A soft finger curls because one side cannot stretch. This layer is what stops it. It is moulded into the rubber sole, bends with it up to 110 degrees, and takes about 9 N of tension.

The sole's tray locates it by its edge. With x from the root's centre, the tray has:
- a root lobe, x = ±4 and y = ±12.5, with 4 mm end radii, an 8 mm round boss at its middle and waists 6.6 mm wide between them
- a neck 10.7 mm wide
- crests 13.6 mm from the axis at x = 15, 31, 47 and 63, of 5.6 mm radius
- valleys 6.1 mm from the axis, of 2.3 mm radius, with flanks leaning 12 degrees
- a square end at x = 68.

A hard blade enters the end on the axis, 3 mm deep and 3.4 mm wide over its barbs. The layer has 2.3 mm of depth between the seam and a stiff tongue. The rubber above and below must not peel off it. 60 a year.

Rubber has to hold on both faces, so I choose an open-weave fabric, 1 mm thick, which the silicone soaks. It is cut flat by laser, to the tray's full outline, so it needs no other locating. One set of its threads must run along x, since an open weave that is pulled aslant to its threads stretches.

Soaking alone leaves the bond to the weave. I add eleven 3 mm holes through which the silicone joins above and below: two in each lobe, 7.5 mm either side of the axis, and three across the root. None lies in the neck, the narrowest place. Even if the whole 9 N passed there, it would be 9 / 10.7 = 0.8 N per millimetre of width.

At the tip, a notch 4 mm deep and 5.4 mm wide leaves 1 mm round the barbed blade, so that the blade grips rubber and does not catch the weave. Its inner corners are rounded to 1 mm.

CAD program (CadQuery, mm):

```python
"""Finger cloth. An open weave, which the silicone soaks. It lies just under the seam and keeps the finger's length."""

from math import cos, radians, sin, tan
import cadquery as cq

LOBES, LOBE_PITCH, FIRST_LOBE = 4, 16, 15
LOBE_R, CREST_R, VALLEY_R, FLANK = 13, 5, 2.9, 12  # half width, the radii of its outline, and the flanks' lean
ROOT_NECK = 4.75  # half width of the neck; SOLE_LIP widens it and the lobes all round
ROOT_WAIST = 3.3
ROOT_END_R = 4
ROOT_END_Y = 8.5
INLET_BOSS_D = 8
SOLE_LIP = 0.6
CLOTH_T = 1
KEY_HOLE_D, KEY_HOLE_Y = 3, 7.5  # the silicone runs through these holes in the cloth
SHANK_W = 2
STUD_DEPTH = 3
STUD_BARB = 0.7
TIP_X = FIRST_LOBE + (LOBES - 1) * LOBE_PITCH + CREST_R


def valley_of(pitch, crest, crest_r, valley_r, lean):
    """How high the valleys of a scalloped edge lie."""
    radii, a = crest_r + valley_r, radians(lean)
    return crest - radii * (1 - sin(a)) - (pitch / 2 - radii * cos(a)) / tan(a)


def scallops(first, count, pitch, crest, crest_r, valley_r, lean, neck):
    """The outline between the x axis and a row of round crests. It starts at x = 0, neck high, and ends square behind the last crest."""
    a = radians(lean)
    shoulder = crest - crest_r * (1 - sin(a))
    valley = valley_of(pitch, crest, crest_r, valley_r, lean)
    tip = first + (count - 1) * pitch + crest_r
    outline = cq.Workplane("XY").moveTo(0, neck)
    for k in range(count):
        x, low = first + k * pitch, valley if k else neck
        foot_y = low + valley_r * (1 - sin(a))
        foot = (x - crest_r * cos(a) - (shoulder - foot_y) * tan(a), foot_y)
        bottom = (foot[0] - valley_r * cos(a), low)
        if k:
            outline = outline.lineTo(2 * bottom[0] - foot[0], foot_y).threePointArc(bottom, foot)
        else:
            outline = outline.lineTo(*bottom).tangentArcPoint(foot, relative=False)
        rise = (x - crest_r * cos(a), shoulder)
        end = (tip, crest - crest_r) if k == count - 1 else (x + crest_r * cos(a), shoulder)
        outline = outline.lineTo(*rise).threePointArc((x, crest), end)
    return outline.lineTo(tip, 0).lineTo(0, 0).close()


LOBE_XS = [FIRST_LOBE + k * LOBE_PITCH for k in range(LOBES)]
ROOT_ENDS = [(0, ROOT_END_Y), (0, -ROOT_END_Y)]


def lobes_half(lip=0):
    return scallops(FIRST_LOBE, LOBES, LOBE_PITCH, LOBE_R + lip, CREST_R + lip, VALLEY_R - lip, FLANK, ROOT_NECK + lip)


half = lobes_half(SOLE_LIP).extrude(CLOTH_T)
root = (
    cq.Workplane("XY")
    .rect(2 * ROOT_WAIST, 2 * ROOT_END_Y)
    .extrude(CLOTH_T)
    .union(cq.Workplane("XY").pushPoints(ROOT_ENDS).circle(ROOT_END_R).extrude(CLOTH_T))
)
boss = cq.Workplane("XY").circle(INLET_BOSS_D / 2).extrude(CLOTH_T)
beyond_tip = cq.Workplane("XY", origin=(TIP_X, 0, 0)).box(
    2 * CREST_R, 4 * LOBE_R, CLOTH_T, centered=(False, True, False)
)

key_holes = (
    cq.Workplane("XY")
    .pushPoints([(x, side * KEY_HOLE_Y) for x in LOBE_XS for side in (1, -1)] + ROOT_ENDS + [(0, 0)])
    .circle(KEY_HOLE_D / 2)
    .extrude(CLOTH_T)
)
stud_notch = (
    cq.Workplane("XY", origin=(TIP_X, 0, 0))
    .rect(2 * (STUD_DEPTH + 1), SHANK_W + 2 * STUD_BARB + 2)
    .extrude(CLOTH_T)
    .edges("|Z")
    .fillet(1)
)

cloth = (
    half.union(half.mirror("XZ"))
    .union(root)
    .union(boss)
    .cut(beyond_tip)
    .cut(key_holes)
    .cut(stud_notch)
)

result = cloth
```
